This shaft carries one rotor of a toy drone, and 400,000 are needed each year. Heights are from its lower end.

A plastic gear hub, bore 1.965 mm, is pressed on from below and fills z 0 to 3.7. Two plain bushes with 2.0 mm bores sit at z 4.85 to 7.85 and 26.1 to 29.1. Under the lower one lies a loose washer, 2.1 x 3.8 x 0.3 mm, which must take the rotor's upward pull from the shaft, with 0.25 mm of end play left.

On top a plastic sleeve is pressed on. Its bore is 2.0 mm from z 29.1 to 32.0, then 1.765 mm up to a closed end at z 37.0. The shaft goes through the bushes from below, before the sleeve is fitted.

Pull 0.55 N, torque up to 8 mN m, speed up to 4,650 rpm, with only the oil in the bushes.

Both plastic neighbours need a grip that doesn't slip, and both bushes need a smooth journal, so the shaft is knurled at its ends and ground between them. It is headed from stainless wire. Heading forms the collar without cutting the whole length down from 3.2 mm.

The collar is 0.6 mm thick, from z 3.7 to 4.3. Its lower face stops the gear, and its upper face pushes on the washer and leaves the 0.25 mm of play.

The journal is 1.97 mm, which gives 0.03 mm of running clearance. The top 5 mm step down to 1.8 mm, so that the upper knurl passes the bushes without scoring them. Torsion there is 16 x 8 / (π x 1.8³) = 7 N/mm², which is little for steel.

At 36.5 mm long, the shaft ends 0.5 mm short of the sleeve's closed end. Both ends have 0.2 mm chamfers to start the presses.

CAD program (FreeCAD, mm):

```python
"""Rotor shaft."""

import FreeCAD as App
import Part
from FreeCAD import Vector

GEAR_HUB = (4.6, 3.7)
SHAFT_D = 2
JOURNAL_D = SHAFT_D - 0.03  # ground; it runs in sintered bushes to ISO 2795, bore 2 H7 as fitted
SHAFT_L = 36.5
SHAFT_CHAMFER = 0.2
SHAFT_TIP = (1.8, 5)  # stepped down, so that its knurl passes the bushes
SHAFT_COLLAR = (3.2, 0.6)  # stops the gear, and takes the lift to the thrust washer


def shaft_profile(stock=0):
    """Half of the shaft's section, with that much grinding stock on its journal."""
    r, journal, tip, step, c = SHAFT_D / 2, JOURNAL_D / 2 + stock, SHAFT_TIP[0] / 2, SHAFT_L - SHAFT_TIP[1], SHAFT_CHAMFER
    collar, low, high = SHAFT_COLLAR[0] / 2, GEAR_HUB[1], GEAR_HUB[1] + SHAFT_COLLAR[1]
    return [(0, 0), (r - c, 0), (r, c), (r, low), (collar, low), (collar, high), (journal, high), (journal, step - c), (tip, step), (tip, SHAFT_L - c), (tip - c, SHAFT_L), (0, SHAFT_L)]


stock = 0

points = [Vector(x, 0, z) for x, z in shaft_profile(stock)]
profile = Part.Face(Part.makePolygon(points + points[:1]))
shaft = profile.revolve(Vector(0, 0, 0), Vector(0, 0, 1), 360)

result = shaft
Part.show(result)
```
